A gas needle valve on a laboratory furnace is set by hand, often in small steps and sometimes with gloves. It needs a knob. 150 are made a year.

Dimensions start at the end face of the valve's bonnet, which is 12 mm across:

- The needle's shank is 3.96 mm across and ends 16 mm out. From 3 mm out it has a flat, 1.5 mm from its axis.
- The needle moves 2 mm outward over four turns. The knob must not touch the bonnet when the valve is shut.
- Turning takes 0.2 N m.
- A careless push of 50 N may act on the knob from the side.
- The space is free to 50 mm from the axis.
- The knob must come off for service and must not slip on the shank.
- It is wiped with alcohol.

Fine setting calls for a wide wheel. At 35 mm across, 0.2 N m needs only 11 N at the rim. Eight flutes, 2 mm deep, give a gloved hand a hold, and the rim's edges are rounded to 3 and 4 mm.

The wheel is kept close to the bonnet, because a side push bends the thin shank. Its outer face lies 24 mm out, and 26 mm with the valve open, so 50 N gives at most 1.3 N m at the bonnet. A narrower hub, 15 mm across, starts 2 mm from the bonnet, which keeps the knob clear when the valve is shut.

The hub has a 4 mm blind bore, 14 mm deep, that takes the shank to its end. An M3 set screw, 6 mm out, presses on the flat, so the knob can't slip and comes off with one key.

Aluminium 6061 turns and mills quickly at this number and holds the M3 thread. Black anodising resists wiping.

The model, in CadQuery:

```python
"""Inlet knob. z points outward along the needle; the bonnet's end face is at z = 18."""

import cadquery as cq

NEEDLE_L = 34
SHANK_D = 4
HUB_D = 15
HUB_AT = 20
GRUB_AT = 24
WHEEL_D, WHEEL_Z, WHEEL_FLUTES = 35, (27, 42), (8, 20, 9)  # flutes: count, distance from the axis, diameter
GRIP_Z = (13, 66)


def knob_cuts(body, flutes):
    """Flutes, the bore for the needle and the thread for the set screw."""
    count, reach, d = flutes
    grooves = (
        cq.Workplane("XY")
        .polarArray(reach, 180 / count + 90, 360, count)
        .circle(d / 2)
        .extrude(GRIP_Z[1])
    )
    bore = cq.Workplane("XY").circle(SHANK_D / 2).extrude(NEEDLE_L)
    grub = cq.Workplane("XZ").center(0, GRUB_AT).circle(3 / 2).extrude(-12)
    return body.cut(grooves).cut(bore).cut(grub)


z0, z1 = WHEEL_Z
wheel = (
    cq.Workplane("XZ")
    .moveTo(0, HUB_AT)
    .lineTo(HUB_D / 2, HUB_AT)
    .lineTo(HUB_D / 2 + 1, z0)
    .lineTo(WHEEL_D / 2 - 3, z0)
    .tangentArcPoint((WHEEL_D / 2, z0 + 3), relative=False)
    .lineTo(WHEEL_D / 2, z1 - 4)
    .tangentArcPoint((WHEEL_D / 2 - 4, z1), relative=False)
    .lineTo(0, z1)
    .close()
    .revolve(360, (0, 0), (0, 1))
)

result = knob_cuts(wheel, WHEEL_FLUTES)
```
